The lid closes a 200 mm square tray in which wafers bake, and lets the user watch. It reaches about 120 °C and meets solvent vapour inside. Heights count from its underside, positions from its centre.

It rests on a soft ring laid on a 192 mm square. Wafer stops reach 0.3 mm above the underside. A glass pane, 128 mm across and 3.8 thick, sits between two 2 mm sponge rings, 118 mm inside and 131 outside, that want a squeeze of a third. A steel ring, 150 mm across with six M3 screws on a 140 mm circle, holds them from inside. A hinge fork 66 mm wide takes two M5 screws in the rear wall at ±10 mm, 16 mm up, and passes on up to about 4 N m. A handle arm takes three M5 screws in the right wall, 12 mm ahead of the middle and 35 and 82 mm behind it. An earth strap from the tray takes an M4 screw in the rear wall, 42 mm left of the middle and 16 mm up, and needs bare metal under its lug. Extraction joins by a G1/8 fitting with 7 mm of thread. 300 a year, no casting tools.

Without casting tools, the lid is milled from 6061 aluminium, which also keeps its weight near 1.1 kg for the hinge. It is painted outside, except for a masked patch under the earth strap's lug, and bare inside, where vapour would attack paint.

A pocket 174 mm square leaves walls 13 mm thick. They cover the soft ring's track and give the M5 screws 10.5 mm of thread without breaking into the chamber. The pocket is 19.5 mm deep, so the G1/8 port, centred 10 mm up, opens wholly below the ceiling.

The top is 8 mm thick. The pane's seat, 132 mm across, leaves a 1.5 mm lip round a 118 mm window. That leaves 6.5 mm for 3.8 mm of glass and two sponges, each pressed from 2 to 1.35 mm. The M3 holes stop 1.8 mm short of the outside.

The port is at the rear, 65 mm right of the middle and clear of the fork. A 6 mm air inlet lies diagonally across, at the front of the left wall, so the draught sweeps the wafer.

The part in OpenSCAD (millimetres):

```openscad
// Lid.

$fn = 96;

HEAD = 200;
HEAD_CHAMFER = 3;
LID_H = 27.5;
STRAP_X = -42;
WINDOW = 118;
LID_POCKET = 174;
LID_POCKET_R = 10;
LID_TOP = 8;
PANE_SEAT = 132;
PANE_LIP = 1.5;
RING_SCREWS = 140;
RING_THREAD = 6.2;
LID_THREAD = 10.5;
ARM_SCREWS = [-12, 35, 82];
PORT_D = 9.728;
PORT_BORE = 6;
PORT_AT = 65;
PORT_Z = 10;
HINGE_PITCH = 20;
HINGE_SCREW_Z = 16;
HINGE_X = [-HINGE_PITCH / 2, HINGE_PITCH / 2];

eps = 0.01;

module chamfered_square(size, c) {
    hull() {
        square([size, size - 2 * c], center = true);
        square([size - 2 * c, size], center = true);
    }
}

module rounded_square(size, r) {
    offset(r = r) square(size - 2 * r, center = true);
}

// Hole down -z from the origin
module hole(r, depth) {
    translate([0, 0, -depth]) cylinder(r = r, h = depth + eps);
}

// Hole into the +y side
module back_hole(x, z, r, depth) {
    translate([x, HEAD / 2, z]) rotate([-90, 0, 0]) hole(r, depth);
}

difference() {
    linear_extrude(LID_H) chamfered_square(HEAD, HEAD_CHAMFER);

    // Pocket, pane seat and window
    translate([0, 0, -eps])
        linear_extrude(LID_H - LID_TOP + eps) rounded_square(LID_POCKET, LID_POCKET_R);
    translate([0, 0, -eps])
        cylinder(d = PANE_SEAT, h = LID_H - PANE_LIP + eps, $fn = 360);
    translate([0, 0, -eps])
        cylinder(d = WINDOW, h = LID_H + 2 * eps, $fn = 360);

    // Ring screws
    for (k = [0:5])
        rotate([0, 0, 60 * k])
            translate([RING_SCREWS / 2, 0, LID_H - LID_TOP - eps])
                cylinder(r = 1.5, h = RING_THREAD + eps);

    // Arm screws
    for (y = ARM_SCREWS)
        translate([HEAD / 2, y, LID_H / 2]) rotate([0, 90, 0]) hole(2.5, LID_THREAD);

    // Hinge and strap screws
    for (x = HINGE_X)
        back_hole(x, HINGE_SCREW_Z, 2.5, LID_THREAD);
    back_hole(STRAP_X, HINGE_SCREW_Z, 2, LID_THREAD);

    // Ports
    back_hole(PORT_AT, PORT_Z, PORT_D / 2, HEAD - LID_POCKET);
    translate([-HEAD / 2, -PORT_AT, PORT_Z])
        rotate([0, -90, 0]) hole(PORT_BORE / 2, HEAD - LID_POCKET);
}
```
